A depth camera looks ahead from the front of a driverless carrier's lift rim, and it needs a bracket. Datum: floor under the vehicle's centre; x across, to the right as seen from the front, y forward, z up, in mm.

- The camera is 90 x 25 x 25 and weighs 72 g. Its underside is at z 430.5 and its front at y 663. Nothing of the bracket may stand in front of it.
- A sheet hood, 160 wide, holds the camera from behind and above. It must be welded to the bracket at z 430.
- The bracket bolts to an upright plate whose face is at y 605 and whose top edge is at z 421. The plate has M4 threads at x ±105, z 386 and x ±80, z 391.
- The camera's lead has a USB-C plug. It leaves sideways, turns down at x 64, y 648, and continues down at x 88, y 614.
- It must stand a 100 N push by hand at its front edge.
- 150 a year.

The camera stands 33 to 58 mm in front of the plate, so I fold a shelf off an upright back: 3 mm S235, laser cut, with four folds in all. The back lies against the plate on four M4 screws.

The shelf's top is at z 430, where the hood is welded on. It ends at y 661, 2 mm behind the camera's front and so out of its view. A 100 N push acts 53 mm from the back. Over a root 198 mm wide that gives about 18 MPa, so the sheet needs no gusset. Lips 32 mm high, folded down at both sides, stiffen the front half.

A 16 mm hole at x 64 passes the whole plug, so the lead needs no joint. Below, a short guard folds forward from the back's foot. It is only 140 mm wide, so the lead runs down beside it at x 88.

The part in CadQuery (millimetres):

```python
"""Camera mount. The front is toward -y here, so the brief's y 661 is y -661; x and z are as in the brief."""

import cadquery as cq

BOTH = (-1, 1)
CLEAR = {3: 3.4, 4: 4.5, 5: 5.5, 6: 6.6, 8: 9, 10: 11, 12: 13.5}  # ISO 273

deck_y = 600
camera_y = 663
camera_z = 443
camera_h = 25
plate_t, mount_t = 5, 3
mount_x = 108
mount_y = 661
mount_z0 = 368
guard_x = 70
guard_y = 645
mount_holes = ((105, 386), (80, 391))
mount_z1 = camera_z - camera_h / 2 - 0.5
camera_lead_x = 64
plug_hole = 16
mount_screws = [(s * x, z) for x, z in mount_holes for s in BOTH]
camera_port = (camera_lead_x, camera_h / 2 - camera_y + 2, mount_z1)


def block(x0, x1, y0, y1, z0, z1):
    centre = ((x0 + x1) / 2, (y0 + y1) / 2, (z0 + z1) / 2)
    return cq.Workplane("XY", origin=centre).box(abs(x1 - x0), abs(y1 - y0), abs(z1 - z0))


t, back = mount_t, -deck_y - plate_t

# bent sheet, with inner radius t
mount = (
    cq.Workplane("YZ")
    .polyline([
        (-guard_y, mount_z0),
        (back, mount_z0),
        (back, mount_z1),
        (-mount_y, mount_z1),
        (-mount_y, mount_z1 - t),
        (back - t, mount_z1 - t),
        (back - t, mount_z0 + t),
        (-guard_y, mount_z0 + t),
    ])
    .close()
    .extrude(mount_x + 6, both=True)
    .edges("|X and >Y")
    .fillet(2 * t)
    .edges("|X")
    .edges(cq.selectors.BoxSelector((-1, back - t - 0.1, mount_z0), (1, back - t + 0.1, mount_z1)))
    .fillet(t)
)

for s in BOTH:
    mount = mount.cut(block(s * guard_x, s * (mount_x + 6), -guard_y, back, mount_z0, mount_z0 + 3 * t))
    mount = mount.cut(block(s * (mount_x - 3 * t), s * (mount_x + 6), -mount_y, back, mount_z1 - 3 * t, mount_z1))

# The outer face of each side tab is at mount_x
tab = (
    cq.Workplane("XZ", origin=(0, -mount_y, 0))
    .polyline([
        (mount_x - 3 * t, mount_z1),
        (mount_x, mount_z1),
        (mount_x, mount_z1 - 32),
        (mount_x - t, mount_z1 - 32),
        (mount_x - t, mount_z1 - t),
        (mount_x - 3 * t, mount_z1 - t),
    ])
    .close()
    .extrude(-34)
    .edges("|Y and >X and >Z")
    .fillet(2 * t)
    .edges(cq.selectors.NearestToPointSelector((mount_x - t, -mount_y + 17, mount_z1 - t)))
    .fillet(t)
)
mount = mount.union(tab).union(tab.mirror("YZ"))

mount = mount.cut(
    cq.Workplane("XZ", origin=(0, back, 0)).pushPoints(mount_screws).circle(CLEAR[4] / 2).extrude(t)
)
mount = mount.cut(cq.Workplane("XY", origin=camera_port).circle(plug_hole / 2).extrude(-t))

result = mount
```
